A robot's forearm links its roll joint to a 64 mm wide wrist that tilts in it and sweeps 52 mm back, narrowed to 46 mm there; 50 a year. From the wrist centre (x forward, y left, z up), the roll reducer's 42 mm output face lies at x -119.5, with eight M3 on 32 mm, a 17 mm cable tube on its axis and a 6 mm stop pin at z 31.7. The tilt reducer, 55 mm, enters at y -39, its plate on M4 at (x, z) (-32.4, 14.6), (-35.7, -5), (-27.1, -23); a 44 mm hub enters at y 39, on four M3 at 26 mm radius. A 28 mm motor, 72 long, sits at (-86.2, -12.1), its mount on M4 at (-63.9, 9.2), (-58.9, -26.5). Covers meet y ±44, on M3 at (-22, ±34), (-116, 0); a valve bracket lies at z 42, on M3 at (x, y) (-90.5, 6), (-104, 31), its valves on M3 at (-99.5, 6), (-104.5, 14); a socket and an air union pass through it at (-89, 30.5), (-89, 17.5), with 10 mm nuts under it. A cable tie sits at y 39, on M3 at (x, z) (-61, 7). Peak torques: roll 21, tilt 19 N m.

The wrist needs support on both sides, and a motor and cables must fit behind it. So the forearm is a hollow fork.

It is sand-cast in A356 on its side. One core forms the fork's gap and the motor room, and five sides are then machined. Fifty a year is too few for a die, and milling the deep motor room from solid would be slow. Without a pad, the casting would stand only 0.1 to 1 mm above the valve bracket's seat at z 42, too little for a sand casting to clean up. So it has a pad there, up to z 44 at the left end and, with its draft, 44.9 at the parting. That leaves at least 2 mm to machine off the seat.

The gap is 67 mm, which leaves the wrist 1.5 mm on each side. Its root lies at x -65, 13 mm behind the wrist's sweep. The fork's cheeks are 5.5 mm thick at the two seats. Shallow rooms, 5 mm deep, take the belt on the right and the cables on the left.

The rear web is 5.5 mm thick. The roll torque puts 21 / 0.016 = 1310 N on the eight M3 screws, which at about 2 kN each hold 2.4 kN by friction. A 40 mm hole through the fork's root lets a key reach those screws.

CAD program (build123d, mm):

```python
"""Forearm. J4 is the roll joint behind it, J5 the tilt joint of the wrist."""

import functools
import math
from collections import namedtuple
from build123d import *

Holes = namedtuple("Holes", "kind way level points d depth through", defaults=[False])
Pocket = namedtuple("Pocket", "way level depth outline tool label")
WAYS = {"+X": (1, 0, 0), "-X": (-1, 0, 0), "+Y": (0, 1, 0), "-Y": (0, -1, 0), "+Z": (0, 0, 1), "-Z": (0, 0, -1)}
PITCH = {3: 0.5, 4: 0.7, 5: 0.8, 6: 1, 8: 1.25, 10: 1.5}
CLEAR = {3: 3.4, 4: 4.5, 5: 5.5, 6: 6.6, 8: 9}
CENTRE = [(0, 0)]
THROUGH = True
LEAD_IN = 0.5  # chamfer of seats and spigots
PRESS = 0.02  # interference of the stop pin
STOCK = 2  # on the cast faces that are machined
DRAFT = math.tan(math.radians(1.3))
CUT = Mode.SUBTRACT
TIE_SCREW = (5, 9)


def polar(r, angle, at=(0, 0)):
    return (at[0] + r * math.cos(math.radians(angle)), at[1] + r * math.sin(math.radians(angle)))


def ring(pcd, count, start=0, at=(0, 0)):
    return [polar(pcd / 2, start + 360 * k / count, at) for k in range(count)]


def outline(circles, inset=0):
    """The face inside a band laid anticlockwise round circles (u, v, r); a negative r is a hollow curve."""
    wheels, runs, edges = [(Vector(u, v), r - inset) for u, v, r in circles], [], []
    for (a, ra), (b, rb) in zip(wheels, wheels[1:] + wheels[:1]):
        along, sine = (b - a).normalized(), (ra - rb) / (b - a).length
        out = along * sine + Vector(along.Y, -along.X) * math.sqrt(1 - sine * sine)
        runs.append((a + out * ra, b + out * rb))
    for (p, q), (r, _) in zip(runs, runs[1:] + runs[:1]):
        edges += [Edge.make_line(p, q), Edge.make_tangent_arc(q, q - p, r)]
    return Face(Wire(edges))


def corners(u0, v0, u1, v1, r):
    return [(u0 + r, v0 + r, r), (u1 - r, v0 + r, r), (u1 - r, v1 - r, r), (u0 + r, v1 - r, r)]


def polygon(points):
    """A face through points (u, v), or (u, v, r) where the corner is rounded."""
    spots, ends, edges = [Vector(*p[:2]) for p in points], [], []
    for k, (at, point) in enumerate(zip(spots, points)):
        r = point[2] if len(point) == 3 else 0
        before, after = ((spots[i] - at).normalized() for i in (k - 1, (k + 1) % len(spots)))
        half = math.radians(before.get_angle(after)) / 2
        ends.append([at + way * (r / math.tan(half) if r else 0) for way in (before, after)])
        if r:
            edges.append(Edge.make_three_point_arc(ends[-1][0], at + (before + after).normalized() * (r / math.sin(half) - r), ends[-1][1]))
    return Face(Wire(edges + [Edge.make_line(a[1], b[0]) for a, b in zip(ends, ends[1:] + ends[:1])]))


def oblong(u0, v0, u1, v1, r=0):
    return polygon([(u0, v0, r), (u1, v0, r), (u1, v1, r), (u0, v1, r)])


def disc(d, at=(0, 0), bore=0):
    rims = [Wire.make_circle(size / 2, Plane((*at, 0))) for size in (d, bore) if size]
    return Face(rims[0], rims[1:])


def plane(axis, level):
    return {"X": Plane.YZ.offset(level), "Y": Plane.XZ.offset(-level), "Z": Plane.XY.offset(level)}[axis]


def facing(way, level, at=(0, 0)):
    """A place whose z points along way."""
    base = plane(way[1], level)
    return Plane(base.from_local_coords(at), base.x_dir, WAYS[way]).location


def mouths(holes, lift=0):
    return [facing(holes.way, holes.level, at) * Pos(0, 0, lift) for at in holes.points]


FOREARM_LENGTH = 210
Gear = namedtuple("Gear", "out_d out_bolts proud body_d front flange_d thick bolts spigot_d spigot cup_d floor wave bore")
GEAR_14_HOLLOW = Gear(42, (32, 8, 3), 3, 56, 17, 70, 8, (64, 8, 3), 48, 10, 35, 10, (-25, -17), 17)
GEAR_14 = Gear(34, (25, 8, 3), 3, 55, 3, 55, 14.5, (49, 6, 3), 38, -2, 35, 8, (-15.5, -9.5), 8)
PILOT_DEPTH = 2  # each output flange enters its link so far
J4_OUT = 90.5
J5_CENTRES = 87
J5_SLANT = 188
J5_MOTOR_AT = polar(J5_CENTRES, J5_SLANT)


def along_belt(u, v):
    """A point u along the J5 belt from the wrist centre, and v across it."""
    return polar(v, J5_SLANT - 90, polar(u, J5_SLANT))


WALL = 5
ARM_SEAM = 44
FOREARM_BACK = J4_OUT - PILOT_DEPTH - FOREARM_LENGTH
FOREARM_SIDE = [(0, 0, 37), (-60, -157, 200), (-150, 23, 20), (-150, -23, 20), (-60, 157, 200)]
FORK_HALF, FORK_ROOT, FORK_FLOOR, J4_WEB_FACE, PAD_TOP = 33.5, -65, 39, -114, 42
FOREARM_SCREWS = [(-22, 34), (-22, -34), (-116, 0)]
FORK_ROOM = [(0, 0, 32), (*FOREARM_SCREWS[0], -5), (-46, 30, 7), (-103, 30, 7), (-103, -30, 7), (-46, -30, 7), (*FOREARM_SCREWS[1], -5)]
GUARD_D = 17
HUB_PILOT = 44
J4_OUT_HOLES = Holes("drill", "-X", FOREARM_BACK + PILOT_DEPTH, ring(*GEAR_14_HOLLOW.out_bolts[:2]), CLEAR[3], J4_WEB_FACE - FOREARM_BACK - PILOT_DEPTH, THROUGH)
J5_INPUT_TAPS = Holes("tap", "-Y", -FORK_FLOOR, [along_belt(30, 19), along_belt(36, 0), along_belt(30, -19)], 4, 6, THROUGH)
J5_PLATE_TAPS = Holes("tap", "-Y", -FORK_FLOOR, [along_belt(62, 18), along_belt(62, -18)], 4, 7)
HUB_SEAT = Holes("seat", "+Y", FORK_FLOOR, CENTRE, HUB_PILOT, FORK_FLOOR - FORK_HALF, THROUGH)
HUB_TAPS = Holes("tap", "+Y", FORK_FLOOR, [polar(26, angle) for angle in (55, 135, 225, 305)], 3, 6, THROUGH)  # uneven, so that the hub fits one way only
FORK_TIE_AT = (-52, 12)
FORK_TIE_TAP = Holes("tap", "+Y", FORK_FLOOR, [(FORK_TIE_AT[0] - TIE_SCREW[1], FORK_TIE_AT[1] - TIE_SCREW[0])], 3, 8.5)
BRACKET_TAPS = Holes("tap", "+Z", PAD_TOP, [(-90.5, 6), (-104, 31)], 3, 6, THROUGH)
EJECTOR_TAPS = Holes("tap", "+Z", PAD_TOP, [(-99.5, 6), (-104.5, 14)], 3, 6, THROUGH)
J4_STOP_HOLE = Holes("ream", "-X", FOREARM_BACK, [(0, 31.7)], 6 - PRESS, 14, THROUGH)
SCREW_WAY = Holes("spot", "+X", FORK_ROOT + 5, CENTRE, 40, FORK_ROOT + 5 - J4_WEB_FACE)  # to the J4 output screws
TOOL_SOCKET_AT = (-89, 30.5)
TOOL_UNION_AT = (-89, 17.5)
BULKHEAD_ROOM = Pocket("+Z", PAD_TOP, 7, outline([(*at, 6.1) for at in (TOOL_SOCKET_AT, TOOL_UNION_AT)]), 8, "room of the tool socket")
FOREARM_CUTS = [
    Pocket("+Y", ARM_SEAM + 3, 3, outline(FOREARM_SIDE, -12), 16, "left cover face"),
    Pocket("+Y", ARM_SEAM, ARM_SEAM - FORK_FLOOR, outline(FORK_ROOM), 12, "cable room"),
    HUB_SEAT, HUB_TAPS, FORK_TIE_TAP, Holes("tap", "+Y", ARM_SEAM, FOREARM_SCREWS, 3, 7),
    Pocket("-Y", -ARM_SEAM - 3, 3, outline(FOREARM_SIDE, -12), 16, "right cover face"),
    Pocket("-Y", -ARM_SEAM, ARM_SEAM - FORK_FLOOR, outline(FORK_ROOM), 12, "belt room"),
    Holes("seat", "-Y", -FORK_FLOOR, CENTRE, GEAR_14.body_d, FORK_FLOOR - FORK_HALF, THROUGH),
    Holes("bore", "-Y", -FORK_FLOOR, [J5_MOTOR_AT], 39, 9),
    J5_INPUT_TAPS, J5_PLATE_TAPS, Holes("tap", "-Y", -ARM_SEAM, FOREARM_SCREWS, 3, 7),
    SCREW_WAY, Pocket("-X", FOREARM_BACK - 5, 5, oblong(-60, -60, 60, 60, 9), 16, "rear face"),
    Holes("seat", "-X", FOREARM_BACK, CENTRE, GEAR_14_HOLLOW.out_d, PILOT_DEPTH),
    Holes("seat", "-X", J4_OUT_HOLES.level, CENTRE, GUARD_D, J4_OUT_HOLES.depth, THROUGH), J4_OUT_HOLES, J4_STOP_HOLE,
    Pocket("+Z", PAD_TOP + 3, 3, oblong(-132, -3, -78, 41, 4.5), 8, "ejector pad"), BRACKET_TAPS, EJECTOR_TAPS, BULKHEAD_ROOM]


def prism(face, axis, start, end, mode=Mode.ADD):
    extrude(plane(axis, min(start, end)) * face, abs(end - start), dir=WAYS["+" + axis], mode=mode)


def slab(circles, levels, mode=Mode.ADD, ruled=True, axis="Y"):
    """Lofts an outline through levels (place on the axis, inset)."""
    loft([plane(axis, at) * outline(circles, inset) for at, inset in levels], ruled=ruled, mode=mode)


def drafted(half, inset=0):
    """Levels with draft both ways from a parting in the middle."""
    return [(-half, inset + half * DRAFT), (0, inset), (half, inset + half * DRAFT)]


def hole_profile(h):
    r, z = h.d / 2, -h.depth
    point = lambda radius, at: [(radius, at), (0, at - 0.6 * radius)]
    if h.kind == "boss":
        return [(r - LEAD_IN, 0), (r + 2, 0), (r + 2, z), (r, z), (r, -LEAD_IN)]
    if h.kind == "sink":
        return [(0, 0), (r, 0), (0, z)]
    edge = {"seat": LEAD_IN, "ream": 0.3}.get(h.kind, 0)
    mouth = [(0, 0), (r + edge, 0), (r, -edge)] if edge else [(0, 0), (r, 0)]
    if h.through or h.kind in ("spot", "bore", "seat"):
        return mouth + [(r, z), (0, z)]
    if h.kind == "drill":
        return mouth + point(r, z)
    core, more = (r - PITCH[h.d] / 2, 3 * PITCH[h.d]) if h.kind == "tap" else (r - 0.1, 1)
    return mouth + [(r, z), (core, z)] + point(core, z - more)


def cut(*features):
    """Takes holes and pockets out of the piece that is being built."""
    for f in features:
        if isinstance(f, Pocket):
            prism(f.outline, f.way[1], f.level, f.level - f.depth * sum(WAYS[f.way]), CUT)
        else:
            tool = Solid.revolve(Plane.XZ * polygon(hole_profile(f)), 360, Axis.Z)
            add([at * tool for at in mouths(f)], mode=CUT)


@functools.cache
def forearm_skin():
    with BuildPart() as skin:
        slab(FOREARM_SIDE, drafted(ARM_SEAM + STOCK))
        slab(corners(-130, 30, -81, PAD_TOP + STOCK, 1), [(-1, -38 * DRAFT), (0, -39 * DRAFT), (39, 0)])  # pad with stock for the valve bracket's seat
        slab(corners(FOREARM_BACK - 3, -60, 60, 60, 5), drafted(60), Mode.INTERSECT)
        for side in (-1, 1):
            slab(FORK_ROOM, [(side * (FORK_FLOOR + STOCK), 2), (side * (ARM_SEAM + STOCK), 1.5)], CUT)
    return skin.part


@functools.cache
def forearm_core():
    """The gap of the fork, and the room of the J5 motor behind it."""
    with BuildPart() as core:
        prism(oblong(FORK_ROOT, -FORK_HALF, 75, FORK_HALF, 25), "Z", -65, 65)
        prism(oblong(-110.5, -36.5, FORK_ROOT - WALL, 36.5, 7), "Y", -31, 75)
        prism(disc(36), "X", FORK_ROOT - 10, FORK_ROOT + 10)
    return core.part


with BuildPart() as forearm:
    add(forearm_skin())
    add(forearm_core(), mode=CUT)
    cut(*FOREARM_CUTS)

result = forearm.part
```
